- Yearly need: 60.
- The cap closes a glass supply bottle and carries two rigid tubes through its top, one to draw liquid and one to let air in.
- Datum: the bottle's axis and rim. The neck has a GL45 thread, 45 x 4 mm, from the rim to 20 mm below it. A glass ring 48 mm across begins 28 mm below the rim.
- Seal: a flat silicone gasket, 42 x 31 x 2 mm, pressed to 1.6 mm between rim and cap.
- Tubes: polypropylene, 6 mm outside, parallel to the axis, at x -2, y -7 mm (draw) and x 7, y 6 mm (air). They must be leak-tight and permanently fixed, without adhesive.
- Tightened by a gloved hand to about 1.5 N m.
- Autoclaved at 121 °C with the bottle.

The tubes are polypropylene and may not be glued, so I weld them in, and that calls for a cap of the same plastic. It also stands 121 °C. For 60 a year I turn the cap from bar, cut the thread on the lathe, and mill the grip and ports.

The inside is 23 mm deep. With the gasket at 1.6 mm, the skirt reaches 21.4 mm below the rim. That covers the 20 mm thread and stays 6.6 mm above the glass ring.

The outside is 54 mm across, which leaves 4.5 mm of wall outside the thread. At that diameter, 1.5 N m takes 28 N from finger and thumb on opposite sides, so 24 flutes, 0.9 mm deep, give a wet glove some grip. They stop 6 mm above the lower edge and leave a plain band there.

The top is 4 mm thick. Its two holes are 5.9 mm, so the 6 mm tubes push in tight and stay put for welding. Both lie inside the gasket's 31 mm opening.

CAD program (CadQuery, mm):

```python
"""Bottle cap. Origin on the bottle's axis at the cap's lower edge, 21.4 mm below the rim; z points up."""

import cadquery as cq

GL45 = 45
BOTTLE_CAP_D, BOTTLE_CAP_H, BOTTLE_CAP_DEEP, CAP_BAND, FLUTES, FLUTE_D, FLUTE_CIRCLE = 54, 27, 23, 6, 24, 5.6, 28.9
PORTS = [(-2, -7), (7, 6)]
PORT_D = 6

bore = cq.Workplane("XY").circle(GL45 / 2).extrude(BOTTLE_CAP_DEEP)
flutes = (
    cq.Workplane("XY", origin=(0, 0, CAP_BAND))
    .polarArray(FLUTE_CIRCLE, 0, 360, FLUTES)
    .circle(FLUTE_D / 2)
    .extrude(BOTTLE_CAP_H)
)

cap = (
    cq.Workplane("XY")
    .circle(BOTTLE_CAP_D / 2)
    .extrude(BOTTLE_CAP_H)
    .faces(">Z")
    .edges()
    .chamfer(2)
    .cut(bore)
    .cut(flutes)
    .copyWorkplane(cq.Workplane("XY", origin=(0, 0, BOTTLE_CAP_H)))
    .pushPoints(PORTS)
    .hole(PORT_D - 0.1)
)

result = cap
```
